A servo stands horn down on the pelvis deck of a walking robot and turns a leg through a hub; something must set its height. The horn face is 7 beyond the servo's flange. The hub's top lies 3.5 below the deck's upper face, and a gap of 0.5 must remain for a shim. Screws come up through the deck into the flange, 17.3 either side at 30 ahead of the axis and 11 either side at 49.3 ahead. A lid 28 wide stands 3.5 below the flange, from 45.6 ahead to beyond the axis. The servo is 40.2 wide, its tail ends 52.1 ahead, and it twists with up to 10 N m. The cage's walls rise beside the deck, 21 outboard of the axis and 53 ahead of it. Two a year.

The stack gives the thickness: 7 − 3.5 + 0.5 = 4 mm. It has to be even, because any slope would tilt the horn against the hub, so I mill the piece from 6061-T6 plate. A printed spacer would creep under the screws and lose the gap.

A U follows from the lid, which must pass through the middle. The opening is 28.6 wide, and legs of 6.2 and a cross bar of 6.6 remain round it, just enough to surround the four 2.7 mm holes. If these four take the 10 N m alone, the most loaded one carries about 160 N, mostly by friction between the flat faces. The legs end 5 ahead of the axis. At 41 wide the piece stands out 0.4 on each side of the servo, and it ends 0.4 beyond the tail, which leaves 0.5 at the cage's side wall and 0.5 at the front one. At 42 wide its outer edge would lie 21 from the axis, right on the side wall, with nothing left for tolerance. Ending 0.7 beyond the tail would leave 0.2 at the front wall, no more than the screws' play in their holes.

The part in FreeCAD (millimetres):

```python
"""Yaw packer."""

import FreeCAD as App
import Part
from FreeCAD import Vector

SIDES = (1, -1)  # the robot's left and right
CLEAR_M25 = 2.7
SERVO_HEAD = 13  # axis to the head end
LID_W = 28
LID_SHORT = 6.5  # the lids end short of the tail
FLANGE_X = 17.3
FLANGE_YS = (-8, -30)
TAIL_X, TAIL_IN = 11, 2.8  # the pair of holes at the tail
LID_PLAY = 0.3
CUT_W = LID_W + 2 * LID_PLAY
LARGE_TAIL = 65.1 - SERVO_HEAD  # MX106
PACKER_T, PACKER_W, PACKER_END = 4, 41, -5  # lifts a yaw servo, so that its horn stands above the hub


def side_points():
    return [(s * FLANGE_X, y) for s in SIDES for y in FLANGE_YS]


def tail_points(tail):
    return [(s * TAIL_X, TAIL_IN - tail) for s in SIDES]


def far_points(tail):
    """The four holes nearest the tail: they hold the yaw servo."""
    return side_points()[1::2] + tail_points(tail)


def box(x0, x1, y0, y1, r):
    """A plate between these bounds, with rounded corners."""
    plate = Part.makeBox(x1 - x0, y1 - y0, PACKER_T, Vector(x0, y0, 0))
    corners = [e for e in plate.Edges if e.BoundBox.ZLength > PACKER_T / 2]
    return plate.makeFillet(r, corners)


def servo_seat(tail):
    """The opening for a servo's lid and horn, with the holes for its flange screws."""
    opening = box(-CUT_W / 2, CUT_W / 2, LID_SHORT - LID_PLAY - tail, 2 * SERVO_HEAD, 2.2)
    holes = [Part.makeCylinder(CLEAR_M25 / 2, PACKER_T, Vector(x, y, 0)) for x, y in far_points(tail)]
    return [opening] + holes


def make_yaw_packer():
    """A U under the far end of a yaw servo's flange, drawn upside down: the yaw axis is the origin, -y is ahead,
    z = 0 lies against the flange and z points down to the deck."""
    packer = box(-PACKER_W / 2, PACKER_W / 2, -LARGE_TAIL - 0.4, PACKER_END, 2)
    return packer.cut(servo_seat(LARGE_TAIL))


result = make_yaw_packer()
Part.show(result)
```
